Between a worm gearbox and its electric motor sits this flange, which also keeps the worm's front bearing in place and the oil in. Count from the gearbox's end face, positive toward the motor. The gearbox has a 55 mm bore in which the bearing's outer ring ends at -7, and four M6 threads on 70 mm at 45 degrees. The worm's 30 mm shaft passes through and takes a 30 x 47 x 7 mm lip seal. At +20 comes a standard IEC 80 B5 motor: flange 200 mm, spigot 130 mm and 3.5 high, four 12 mm holes on 165 mm at 45 degrees for M10 bolts. The worm pushes toward the motor with 2,120 N. Allow for a 15 kg motor with its weight 120 mm beyond the joint. Floors are hosed down; output is 4,000 a year.

Two round fits have to share one axis, so the casting is turned on both sides. A 54.96 mm spigot enters the gearbox and a 130.04 mm recess takes the motor. The recess is 4.5 mm deep for a 3.5 mm spigot, so the flanges meet on their outer faces.

The spigot's end, at -7, holds the bearing ring. The thrust puts 2,120 / 4 = 530 N on each M6 screw. The motor's weight adds about 210 N. A groove in the spigot takes a 2 mm O-ring, and the 47 mm bore takes the lip seal.

Die-cast A380 suits 4,000 a year. A cone joins the neck to the 10 mm flange, and pockets between ribs keep the walls even. Six-sided pockets, 4 mm deep, keep the M10 heads from turning, so only the nuts need a spanner. Two notches at the rim let a bar pry the motor off.

The model, in build123d:

```python
"""Input flange."""

from math import cos, radians, sin, tan
from build123d import *

CUT = Mode.SUBTRACT
LOW = (Align.CENTER, Align.CENTER, Align.MIN)
FLIP = Rot(0, 180, 0)
DIAGONALS = (45, 135, 225, 315)
DRAFT = 1.5
STOCK = 0.5
PLAY = 0.04
LEAD_IN, LEAD_ANGLE = 0.6, 30  # cones that seals, O-rings and press fits enter by
CLEAR = {4: 4.5, 5: 5.5, 6: 6.6, 10: 12}
B6006 = (30, 55, 13)
IN_SEAL = (30, 47, 7)
GLAND_DEPTH = 1.6
GLAND_WIDTH = 2.7
NUTS = {4: (7, 3.2), 10: (16, 8.4)}  # ISO 4032: across flats, height
CASE_X = 60
NECK_PCD = 70
NECK_T = 5.5
NECK_GLAND = -5
NOSE_BEARING = 40
MOTOR_X = 80
FLANGE_D = 200
FLANGE_PCD = 165
REGISTER_D = 130
REGISTER_H = 3.5
BELL_L = MOTOR_X - CASE_X
BELL_T = 10
NOTCH_W = 11
NOTCH_H = 3.5
NOTCH_DRAFT = 4
HEAD_POCKET, BELL_HOLE = 4, 10.5  # close holes give the bolt heads their seat; 35 N m
RECESS_D = REGISTER_D + PLAY


def polar(radius, angle):
    return radius * cos(radians(angle)), radius * sin(radians(angle))


def bolt_circle(diameter, angles=DIAGONALS):
    return [polar(diameter / 2, a) for a in angles]


def lean(depth, angle=DRAFT):
    return depth * tan(radians(angle))


def solid(outline):
    return [(0, outline[0][1]), *outline, (0, outline[-1][1])]


def turned(points, mode=Mode.ADD, plane=Plane.XZ):
    """Revolves a half section (radius, height) about the plane's upright axis."""
    with BuildSketch(plane) as section:
        Polygon(*points, align=None)
    revolve(section.sketch, Axis(plane.origin, plane.y_dir), mode=mode)


def ring(bore, outside, z0, z1, mode=Mode.ADD, plane=Plane.XZ):
    turned([(bore / 2, z0), (outside / 2, z0), (outside / 2, z1), (bore / 2, z1)], mode, plane)


def lead_in(bore, z, way, plane=Plane.XZ):
    """Eases the mouth of a bore that runs from z upward (1) or downward (-1)."""
    turned(solid([(bore / 2 + LEAD_IN, z), (bore / 2 - LEAD_IN, z + way * lean(2 * LEAD_IN, 90 - LEAD_ANGLE))]), CUT, plane)


def drill(places, along, diameter, depth):
    with Locations(*[Plane(p, z_dir=along) for p in places]):
        Cylinder(diameter / 2, depth, align=LOW, mode=CUT)


def cored(places, along, diameter, depth, draft=2):
    """Tapered holes that the die leaves."""
    with Locations(*[Plane(p, z_dir=along) for p in places]):
        Cone(diameter / 2, diameter / 2 - lean(depth, draft), depth, align=LOW, mode=CUT)


def level(points, z):
    return [(*p, z) for p in points]


BELL_LIP, BELL_RECESS = NOSE_BEARING + B6006[2] - CASE_X, BELL_L - REGISTER_H - 1
BELL_SPIGOT = [(B6006[1] / 2 - 0.5, BELL_LIP), ((B6006[1] - PLAY) / 2, BELL_LIP + 1), ((B6006[1] - PLAY) / 2, 0), (46, 0)]


def input_flange_casting():
    lip, face, back, rim = BELL_LIP - STOCK, BELL_L + STOCK, BELL_L - BELL_T, FLANGE_D / 2
    with BuildPart() as flange:
        turned([(22.7, lip), (27.9, lip), (28.2, -STOCK), (43, -STOCK), (64, back), (rim - 1.3, back), (rim - 0.3, back + 1), (rim, face),
                (64.6, face), (64.3, BELL_RECESS + STOCK), (62, BELL_RECESS + STOCK), (42, NECK_T), (23.2, NECK_T)])
        with BuildSketch(Pos(0, 0, face) * FLIP) as pockets:  # between ribs and bolt bosses
            Circle(rim - 3.5)
            Circle(REGISTER_D / 2 + 3, mode=CUT)
            with PolarLocations(FLANGE_PCD / 2, 12, DIAGONALS[0]):
                Rectangle(40, 3.5, mode=CUT)
            with Locations(*bolt_circle(FLANGE_PCD)):
                Circle(11.5, mode=CUT)
            fillet(pockets.vertices(), 1)
        extrude(amount=5.5, taper=4, mode=CUT)
        with BuildSketch(Plane.XY.offset(face)):  # notches to pry the motor off
            with GridLocations(FLANGE_D - 4, 0, 2, 1):
                Rectangle(12, NOTCH_W)
        extrude(amount=-NOTCH_H - STOCK, taper=NOTCH_DRAFT, mode=CUT)
        with BuildSketch(Plane.XY.offset(back + HEAD_POCKET)):  # pockets that hold the bolt heads
            with Locations(*bolt_circle(FLANGE_PCD)):
                RegularPolygon(NUTS[10][0] / 2 + 0.2, 6, major_radius=False)
        extrude(amount=-HEAD_POCKET, taper=-4, mode=CUT)
        cored(level(bolt_circle(FLANGE_PCD), back), (0, 0, 1), BELL_HOLE - 0.2, face - back, 3)
    return flange.part


with BuildPart() as flange:
    add(input_flange_casting())
    turned(solid([*BELL_SPIGOT, (FLANGE_D, 0), (FLANGE_D, BELL_L)]), Mode.INTERSECT)
    ring(0, IN_SEAL[1], BELL_LIP, BELL_L, CUT)
    lead_in(IN_SEAL[1], NECK_T, -1)
    ring(0, RECESS_D, BELL_RECESS, BELL_L, CUT)  # IEC 80 B5 input
    ring(B6006[1] - 2 * GLAND_DEPTH, NECK_PCD, NECK_GLAND, NECK_GLAND + GLAND_WIDTH, CUT)
    drill(level(bolt_circle(NECK_PCD), 0), (0, 0, 1), CLEAR[6], NECK_T)
    drill(level(bolt_circle(FLANGE_PCD), 0), (0, 0, 1), BELL_HOLE, BELL_L)

result = flange.part
```
